Six slide-in battery packs feed a drone; each needs a housing between the body's two plates. Datum: the body's axis, the lower plate's top and the bay's centre line.

- Plates 48 mm apart, the upper ending 151 mm out and the lower 153 mm. Fixing holes 100 mm out, 44.5 mm to each side: 4.5 mm below, 3.2 mm above.
- Pack: 77.4 x 43.6 mm, 0.6 kg, back face 88.5 mm out, front face 206.5 mm, centre 23.8 mm high. One upper edge has a 4.2 x 2.3 mm rebate. A pocket 20 mm wide and 1.5 mm deep lies underneath, 87.4 to 92 mm from its back.
- Power plug facing outward at 88 mm, on the pack's centre: body 26 x 14 mm, flange 42 x 1.5 mm sunk 2.5 mm, screws 17 mm to each side.
- A key must reach the neighbouring arms' hinge screws with the pack out: 168 mm out, 30 degrees to each side, 10 mm high, square to the arm.
- One-handed release; hold 18 N outward. 300 a year.

The pack must go in one way, click, and come out with one hand. PA12 powder printing makes housing, latch and plug seat as one piece.

- **Latch.** A 20 mm wide, 2 mm thick tongue of the floor starts just beyond the plates, where it can bend down. Its 1.3 mm barb sits 21.5 mm from the root, so entry strains it by 3 x 2 x 1.3 / (2 x 21.5²) = 0.8%. The tab ends 11.5 mm beyond the pack's face, for a fingertip.
- **Keying.** A 4 x 2.2 mm rib in one upper corner fits the rebate and stops a pack turned over.
- **Fixing.** Two bosses fill the 48 mm gap. Pegs enter the lower plate, and screws come from above.
- **Plug.** A pad behind the end wall takes the flange, which is screwed from the pack's side.
- **Service.** 13.5 mm holes through the flared mouth lie on the hinge screws' axes.
- **Weight.** Floor, roof, sides and end wall have large openings; the walls are 2 mm.

CAD program (CadQuery, mm):

```python
"""Battery bay. x = 0 lies 86 mm out from the body's axis, z = 0 on the lower plate's top."""

import math
import cadquery as cq

TAPPING_PILOT = 2.3
PRINT_PLAY = 0.3
ARM_BEARINGS = [30 + 60 * k for k in range(6)]
PLATE_T = 2
HUB_GAP = 48
HINGE_R = 168
HINGE_H = 10
BAY_R, BAY_L, BAY_W, BAY_WALL = 86, 96, 82, 2
BAY_HOOD_X, BAY_HOOD_W, BAY_MOUTH_W = 68.5, 106, 88
BAY_BOSS_X, BAY_BOSS_Y, BAY_BOSS_D, BAY_PEG_D = 14, 44.5, 7.4, 4
LATCH_W, LATCH_X, LATCH_BARB, LATCH_END, KEY_HOLE_D = 20, 90, 1.3, 132, 13.5  # key holes lie on the arms' pivots
PACK_H = 43.6
PACK_Z = BAY_WALL + PACK_H / 2
PACK_KEY = (4, 2.2)
CONTACTS, CONTACT_FLANGE, CONTACT_SCREW_Y, CONTACT_SINK, CONTACT_PAD = (26, 14), (42, 1.5), 17, 2.5, (47, 19, 10.5)


def boss(d, length, at=(0, 0, 0), along=(0, 0, 1)):
    return cq.Workplane(cq.Plane(origin=at, normal=along)).circle(d / 2).extrude(length)


def slab(xs, ys, zs):
    middle = tuple(sum(span) / 2 for span in (xs, ys, zs))
    return cq.Workplane("XY", origin=middle).box(*(abs(b - a) for a, b in (xs, ys, zs)))


def window(size, middle=0):
    """The span of a printed opening that takes this size."""
    return (middle - (size + PRINT_PLAY) / 2, middle + (size + PRINT_PLAY) / 2)


def polar(r, angle, x=0, y=0):
    return (x + r * math.cos(math.radians(angle)), y + r * math.sin(math.radians(angle)))


def contact_seat(body, face, out, z=0):
    """A pad behind a wall, into which a connector is sunk and screwed from its mating side."""
    wide, high, deep = CONTACT_PAD
    floor = face - out * (CONTACT_SINK + CONTACT_FLANGE[1])
    body = body.union(slab((face, floor - out * 1.5), (-wide / 2, wide / 2), (z - high / 2, z + high / 2)))
    for side in (-1, 1):
        body = body.union(boss(6.5, deep, (face, side * CONTACT_SCREW_Y, z), (-out, 0, 0)))
    body = body.cut(slab((face, face - out * deep), window(CONTACTS[0]), window(CONTACTS[1], z)))
    body = body.cut(slab((face, floor), window(CONTACT_FLANGE[0]), window(CONTACTS[1], z)))
    for side in (-1, 1):
        body = body.cut(boss(TAPPING_PILOT, 5.6, (floor, side * CONTACT_SCREW_Y, z), (-out, 0, 0)))
    return body


def hood_outline(wide, high, c=4):
    w = wide / 2
    return [(c - w, 0), (w - c, 0), (w, c), (w, high - c), (w - c, high), (c - w, high), (-w, high - c), (-w, c)]


half, inner = BAY_W / 2, BAY_W / 2 - BAY_WALL
hood = (
    cq.Workplane("YZ", origin=(BAY_HOOD_X, 0, 0))
    .polyline(hood_outline(BAY_HOOD_W, HUB_GAP + PLATE_T))
    .close()
    .workplane(offset=BAY_L - BAY_HOOD_X)
    .polyline(hood_outline(BAY_MOUTH_W, HUB_GAP))
    .close()
    .loft()
)
bay = slab((0, BAY_HOOD_X), (-half, half), (0, HUB_GAP)).union(hood)
for side in (-1, 1):
    bay = (
        bay.union(boss(BAY_BOSS_D, HUB_GAP, (BAY_BOSS_X, side * BAY_BOSS_Y, 0)))
        .union(slab((BAY_BOSS_X - 2, BAY_BOSS_X + 2), (side * inner, side * BAY_BOSS_Y), (0, HUB_GAP)))
        .union(boss(BAY_PEG_D, PLATE_T - 0.2, (BAY_BOSS_X, side * BAY_BOSS_Y, 0), (0, 0, -1)))
        .cut(boss(TAPPING_PILOT, 10, (BAY_BOSS_X, side * BAY_BOSS_Y, HUB_GAP), (0, 0, -1)))
    )
bay = bay.cut(slab((BAY_WALL, BAY_L), (-inner, inner), (BAY_WALL, HUB_GAP - BAY_WALL)))
for side in (-1, 1):  # the hood's cheeks are hollow
    cheek = [
        (BAY_HOOD_X, side * half),
        (BAY_HOOD_X, side * (BAY_HOOD_W / 2 - BAY_WALL)),
        (BAY_L - BAY_WALL, side * (BAY_MOUTH_W / 2 - 1.4)),
        (BAY_L - BAY_WALL, side * half),
    ]
    bay = bay.cut(cq.Workplane("XY", origin=(0, 0, 4)).polyline(cheek).close().extrude(HUB_GAP - 8))
bay = bay.cut(cq.Workplane("XY").center(34, 0).rect(58, 70).extrude(HUB_GAP).edges("|Z").fillet(4))
bay = bay.cut(
    cq.Workplane("XZ").center(43, HUB_GAP / 2).rect(42, 36).extrude(half, both=True).edges("|Y").fillet(6)
)
bay = contact_seat(bay, BAY_WALL, 1, PACK_Z)
for y in (-31, 31):
    bay = bay.cut(cq.Workplane("YZ").center(y, HUB_GAP / 2).rect(10, 36).extrude(BAY_WALL).edges("|X").fillet(4))
bay = bay.union(
    slab((BAY_WALL, BAY_L - 1), (inner - PACK_KEY[0], inner), (HUB_GAP - BAY_WALL - PACK_KEY[1], HUB_GAP - BAY_WALL))
)
for side in (-1, 1):  # with the pack out, a key reaches the neighbouring arm's hinge screw or its nut
    x, y = polar(HINGE_R, side * ARM_BEARINGS[0], -BAY_R)
    along = (*polar(1, side * (ARM_BEARINGS[0] - 90)), 0)
    bay = bay.cut(boss(KEY_HOLE_D, BAY_MOUTH_W - 20, (x, y, HINGE_H), along))
for side in (-1, 1):  # a tongue of the floor is the pack's latch
    bay = bay.cut(slab((BAY_HOOD_X, BAY_L), (side * LATCH_W / 2, side * (LATCH_W / 2 + 1)), (0, BAY_WALL)))
# it stands out beyond the pack's face, for a fingertip
tab = slab((BAY_L, LATCH_END), (-LATCH_W / 2, LATCH_W / 2), (0, BAY_WALL)).edges("|Z and >X").fillet(4)
bay = bay.union(tab)
for x in (LATCH_END - 4, LATCH_END - 8):
    bay = bay.cut(slab((x, x + 1.5), (3 - LATCH_W / 2, LATCH_W / 2 - 3), (BAY_WALL - 0.5, BAY_WALL)))
barb = (
    cq.Workplane("XZ")
    .polyline([(LATCH_X, BAY_WALL), (LATCH_X + 4, BAY_WALL), (LATCH_X, BAY_WALL + LATCH_BARB)])
    .close()
    .extrude(LATCH_W / 2 - 2, both=True)
)
bay = bay.union(barb)
for x in (BAY_HOOD_X + 8, BAY_HOOD_X + 17):  # grooves across the hood
    bay = bay.cut(slab((x, x + 2), (-inner + 4, inner - 4), (HUB_GAP - 0.4, HUB_GAP + PLATE_T)))

result = bay
```
